One link of a robot arm is a hollow box that carries cables, closed by a flat screwed lid. The seal between them is the subject here.

Positions are from the link's pivot, x along the link and y from its middle:
- The opening runs from x = 21.4 to 372.6 mm and to y = ±40.5 mm, with corners of 8.5 mm radius.
- Ten M4 screws stand at x = 44, 111, 178, 282 and 350 mm, y = ±38 mm, each on a post 7.5 mm across.
- The opening's edge swings inward round each post at 6 mm radius, centred on y = ±37 mm.
- The posts stop the lid 1.4 mm above the sealing face.
- That face reaches from x = 14 to 378 mm and out to y = ±44 mm.

It must keep out rain and hose water (IP65) and survive repeated opening. Yearly need: 30.

Only 3.5 mm of rim lies between the opening and the outside of the link, so the seal is a narrow frame 3 mm wide. It follows the opening's edge all the way, including the bend round each screw post. All ten screws therefore stay outside the sealed room, and neither a screw hole nor a thread can let water in.

Foam 2 mm thick is squeezed to the 1.4 mm that the posts leave, which is 30 %. Closed-cell EPDM suits this, as it does not soak and is soft enough for the lid to press down between screws up to 104 mm apart.

A frame this slender with ten hollows in it is awkward to glue up from strip. Laser cutting makes it from sheet in one piece, without joints, and needs no die for 30 a year.

CAD program (CadQuery, mm):

```python
"""Upper link gasket."""

import math
import cadquery as cq

GASKET_T = 2
DEEP_POCKET_R = 8.5
UPPER_HALF = 44
UPPER_WALL = 3.5
UPPER_BOSSES = (44, 111, 178, 282, 350)
UPPER_BOSS = 37
BOX_WALL = 3


def cord(*circles):
    """The outline of a cord drawn anticlockwise round circles (x, y, r); a negative r is a hollow corner, 0 a sharp one."""
    runs = []
    for (x0, y0, r0), (x1, y1, r1) in zip(circles, circles[1:] + circles[:1]):
        side = math.atan2(y1 - y0, x1 - x0) - math.acos((r0 - r1) / math.hypot(x1 - x0, y1 - y0))
        dx, dy = math.cos(side), math.sin(side)
        runs.append(((x0 + r0 * dx, y0 + r0 * dy), (x1 + r1 * dx, y1 + r1 * dy)))
    outline = cq.Workplane("XY").moveTo(*runs[0][0])
    for (_, b), (c, _) in zip(runs, runs[1:] + runs[:1]):
        outline = outline.lineTo(*b)
        if math.dist(b, c) > 1e-6:
            outline = outline.tangentArcPoint(c, relative=False)
    return outline.close()


def gasket(opening, width):
    """A foam frame round that opening, at its free thickness, hanging from z = 0."""
    room = opening.extrude(-GASKET_T)
    return (
        room.faces(">Z").wires().toPending()
        .offset2D(width)
        .extrude(-GASKET_T, combine=False)
        .cut(room)
    )


def upper_wall():
    """Circles of the room's edge along one wall, round the lid's bosses."""
    inner, r = UPPER_HALF - UPPER_WALL, DEEP_POCKET_R
    reach = math.sqrt((r + 6) ** 2 - (UPPER_BOSS - inner + r) ** 2) + 0.5
    return [c for x in UPPER_BOSSES for c in ((x - reach, inner - r, r), (x, UPPER_BOSS, -6), (x + reach, inner - r, r))]


def upper_room(wall):
    return cord(*[(x, -y, size) for x, y, size in wall], *wall[::-1])


result = gasket(upper_room(upper_wall()), BOX_WALL)
```
